Floor of the body of a driverless pallet truck. Sizes are from the centreline and forward from the body's rear face.

- Side panels: inner faces at 382 mm. Front skirt: inner face at 407 mm. Rear wall: 15 mm thick.
- Drive wheel: steers about an axis on the centreline, 230 mm forward, and is changed from below. With its gearbox it sweeps a radius of 122 mm here.
- Castors: axes 292 mm out and 298 mm forward; each needs a free circle of 160 mm.
- Lift levers: centred 253.5 mm out, 74 mm wide over their bushes. They dip through the floor from 161 mm forward to the rear.
- Fork frame: a rib on each side of each lever, the pair 203 to 304 mm out overall, dips in too, up to 79 mm forward. Sensor leads hang beside the ribs, up to 320 mm out.
- Welded on top: a 12 mm frame plate on each side of each lever, the pair 203 to 304 mm out overall, 140 to 194 mm forward; drive bearers, 178 to 203 mm out, 145 to 378 mm forward.
- Lift cylinder: its ribs stand up to 28 mm out, 15 to 78 mm forward, and press down with 27.5 kN.
- Bumper strip, 8 mm thick, below: M8 x 20 screws at 0 / 394, ±110 / 392, ±190 / 392, ±366 / 180 and ±366 / 50 mm.
- Indoor use; 200 a year.

Most of this plate's outline is set by what must pass through it. I cut it by laser from 20 mm S235, which welds readily to the walls. The M8 screws pass the strip and still have 12 mm of thread in the plate.

The front part is only 416 mm wide, so both castors swivel beside it. Behind them the plate widens to the side panels. The wheel opening is a slot of 340 × 290 mm: the wheel's sweep clears it by more than 20 mm, and the extra width lets the wheel come off sideways.

Two notches from the rear make room for the forks' ribs and leads; with their 75 mm wide extensions they also let the levers dip in. Between the wheel opening and the rear wall a strip 70 mm deep remains. The cylinder's ribs stand on it and pass their load into plate and wall.

The model, in build123d:

```python
"""Base plate. The body's rear face is y = 0, and forward is -y; the underside is z = 0."""

from build123d import *

def mirrored(*points):
    return [(side * x, *rest) for side in SIDES for x, *rest in points]


SIDES = (1, -1)
HALF = 390
FRONT_Y = -415
PANEL_T = 8
INNER = HALF - PANEL_T
BASE_T = 20
REAR_T = 15
FRAME_FRONT, FRAME_BACK = -194, -140  # frame plates
WHEEL_WELL = (340, 290)  # the wheel is changed through it
SLOT_HALF = 55
LOOP_X = 335
BUMPER_SCREWS = [(0, -394), *mirrored((110, -392), (190, -392), (366, -180), (366, -50))]
FORK_X = 253.5
BUSH_WALL = 1.5
LUG_T = 12
LEVER_T = 20
BAR_T = 25
END_PLAY = 1.5
LEVER_IN = BAR_T / 2 + BUSH_WALL + END_PLAY  # half gaps between the pairs of plates
RIB_IN = LEVER_IN + LEVER_T + BUSH_WALL + END_PLAY
FRAME_IN = FORK_X - RIB_IN - LUG_T  # half the room between the inner frame plates
STEER_Y = -230


def outline(*corners):
    """A sketch through corners (x, y) or (x, y, radius)."""
    with BuildSketch() as shape:
        Polygon(*[corner[:2] for corner in corners], align=None)
        for x, y, radius in (corner for corner in corners if len(corner) == 3):
            fillet(shape.vertices().sort_by_distance((x, y, 0))[0], radius)
    return shape.sketch


def symmetric(*corners):
    """The outline whose right half runs through these corners."""
    return outline(*corners, *[(-x, *rest) for x, *rest in corners[::-1]])


def prism(sketch, start, end, plane=Plane.XY, mode=Mode.ADD):
    extrude(plane.offset(start) * sketch, amount=end - start, dir=plane.z_dir, mode=mode)


def rounds(d, start, end, at=((0, 0),), plane=Plane.XY, mode=Mode.ADD):
    with Locations(*[plane.location * Pos(x, y, (start + end) / 2) for x, y in at]):
        Cylinder(d / 2, abs(end - start), mode=mode)


def holes(d, start, end, at=((0, 0),), plane=Plane.XY):
    rounds(d, start, end, at, plane, Mode.SUBTRACT)


def block(width, depth, start, end, r=0, at=((0, 0),), plane=Plane.XY, mode=Mode.ADD):
    with BuildSketch() as shape, Locations(*at):
        RectangleRounded(width, depth, r) if r else Rectangle(width, depth)
    prism(shape.sketch, start, end, plane, mode)


wheel_side, rib_side = FRAME_IN + 5, FORK_X - SLOT_HALF - 8
with BuildPart() as plate:
    prism(symmetric((wheel_side, FRONT_Y + PANEL_T), (wheel_side, FRAME_FRONT - 18, 10), (INNER, FRAME_FRONT - 18), (INNER, -REAR_T), (LOOP_X, -REAR_T),
                    (LOOP_X, FRAME_BACK + 10, 8), (rib_side, FRAME_BACK + 10, 8), (rib_side, -REAR_T)), 0, BASE_T)
    block(2 * (RIB_IN - 1), 76, 0, BASE_T, 2, mirrored((FORK_X, FRAME_BACK + 10)), mode=Mode.SUBTRACT)  # the levers dip in here
    with BuildSketch(), Locations((0, STEER_Y)):
        SlotOverall(*WHEEL_WELL)
    extrude(amount=BASE_T, mode=Mode.SUBTRACT)
    holes(8, 0, BASE_T, BUMPER_SCREWS)

result = plate.part
```
